- Holds two encoder readers and a small bearing at the back of a robot joint's brake.
- Datum: the brake's back face; plus is away from it.
- Brake: Ø63, with three 3.4 holes on Ø56 for screws that come from behind.
- Motor's magnet ring: Ø46, its face at 3.5.
- Output's magnet ring: Ø46, on a tube in the middle. It stands on that tube's bearing, and its face lies 0.5 beyond the bearing's end.
- Tube bearing: 17 × 23 × 4, only lightly loaded.
- Readers: discs Ø50 with a Ø26 hole, 1.5 thick, one facing each ring at 0.5 ±0.13. Each has a 1.2 mm lead.
- Pillars stand round it, 37.8 from the axis at their nearest; a circuit board lies at 13.
- Sockets hang from that board round it, 33.8 from the axis at their nearest. Both readers' leads go to the one at 154° from a brake screw, anticlockwise seen from behind.
- Annual need: 1,500.

Two gaps of 0.5 mm decide this piece, so both readers sit on one thin web whose faces are held to ±0.03 mm from the brake's back. It is turned from 6061 bar, with the holes and a notch milled.

The web is 1.5 mm thick. One reader lies in a pocket under it with its face at 4 mm, 0.5 mm from the motor's ring. The other lies on top and ends at 8.5 mm, level with the bearing, so the output's ring also clears it by 0.5 mm. A boss with a 1.5 mm wall holds the bearing and passes through both readers.

A rim laps 1 mm over the brake and centres the carrier. At Ø65.4 it stays 1.1 mm inside the nearest socket, and well inside the pillars. The brake's screws pass through it, so it needs none of its own. A 4 mm notch lets out the lead of the enclosed reader.

The model, in FreeCAD:

```python
"""Large encoder carrier."""

import math
import FreeCAD as App
import Part
from FreeCAD import Vector

CLEAR = {2.5: 2.9, 3: 3.4, 4: 4.5, 6: 6.6}
PLAY = 0.02  # off the radius of a spigot
BEARING_PLAY = 0.012
BRAKE_LENGTH = 12
BRAKE_SCREWS = 3
BRAKE_RIM, BRAKE_RIM_HIGH = 1.2, 1  # a rim of the rear plate centres the brake, and one of the encoder carrier laps over it
ENCODER_GAP = 0.5
MOTOR_RING = 3
READER = 1.5
CARRIER_WEB = 1.5
READER_NOTCH = 4
SHIM = 0.5
TUBE_BEARING_WIDE = 4
LOWER_PILLAR = 25
BOARD_ROOM = 17

# The large joint
top = 60  # origin to the cap's top
tube_bearing_r = 11.5
brake_r = 31.5
brake_bolt_r = 28

carrier_bore_r = brake_bolt_r - 2.5
carrier_boss_r = tube_bearing_r + 1.5
board_z = top - BOARD_ROOM
deck_z = board_z - LOWER_PILLAR  # back of the rear plate
carrier_z = deck_z + BRAKE_LENGTH
motor_ring_z = carrier_z + SHIM
reader_z = motor_ring_z + MOTOR_RING + ENCODER_GAP
web_z = reader_z + READER + CARRIER_WEB  # back of the encoder carrier, and the output's reader
output_ring_z = web_z + READER  # its hub stands on the inner ring of the tube's bearing
tube_bearing_z = output_ring_z - TUBE_BEARING_WIDE

# The encoder's socket
encoder_front = 7
encoder_socket_r, encoder_angle = 34, 154
READER_LEAD_ASIDE = 8.5  # each of the two, from the middle of the encoder's socket


def section(*corners):
    """The half section of a round piece through corners (r, z); a third number chamfers that corner."""
    places = [Vector(corner[0], 0, corner[1]) for corner in corners]
    points = []
    for k, corner in enumerate(corners):
        here = places[k]
        if len(corner) == 2:
            points.append(here)
        else:
            points += [here + (places[n % len(corners)] - here).normalize() * corner[2] for n in (k - 1, k + 1)]
    return Part.Face(Part.makePolygon(points + points[:1]))


def carrier_section():
    """It stands on the brake at z = 0. A reader lies on each face of its web, round the boss that holds the tube's bearing."""
    outer, pilot, lip = brake_r + BRAKE_RIM, brake_r + PLAY, tube_bearing_r - 0.7
    under, back, floor, top = (z - carrier_z for z in (reader_z, web_z, tube_bearing_z, output_ring_z))
    return section((lip, under), (carrier_boss_r, under), (carrier_boss_r, under + READER), (carrier_bore_r, under + READER),
                   (carrier_bore_r, 0), (pilot, 0), (pilot, -BRAKE_RIM_HIGH, 0.3), (outer, -BRAKE_RIM_HIGH, 0.2), (outer, back, 0.3),
                   (carrier_boss_r, back), (carrier_boss_r, top, 0.3), (tube_bearing_r + BEARING_PLAY, top, 0.3), (tube_bearing_r + BEARING_PLAY, floor), (lip, floor))


def reader_lead_angle():
    """Of the motor's reader, whose lead comes through a notch."""
    return encoder_angle + round(math.degrees(READER_LEAD_ASIDE / (encoder_socket_r + encoder_front / 2)))


part = carrier_section().revolve(Vector(0, 0, 0), Vector(0, 0, 1), 360)

holes = []
for k in range(BRAKE_SCREWS):
    angle = math.radians(k * 360 / BRAKE_SCREWS)
    base = Vector(brake_bolt_r * math.cos(angle), brake_bolt_r * math.sin(angle), -BRAKE_RIM_HIGH)
    holes.append(Part.makeCylinder(CLEAR[3] / 2, output_ring_z - carrier_z + BRAKE_RIM_HIGH, base))
part = part.cut(holes).removeSplitter()

notch_top = reader_z + READER - carrier_z
notch = Part.makeBox(10, READER_NOTCH, BRAKE_LENGTH, Vector(brake_bolt_r + 1 - 5, -READER_NOTCH / 2, notch_top - BRAKE_LENGTH))
notch.rotate(Vector(0, 0, 0), Vector(0, 0, 1), reader_lead_angle())
part = part.cut(notch).removeSplitter()

result = part
Part.show(result)
```
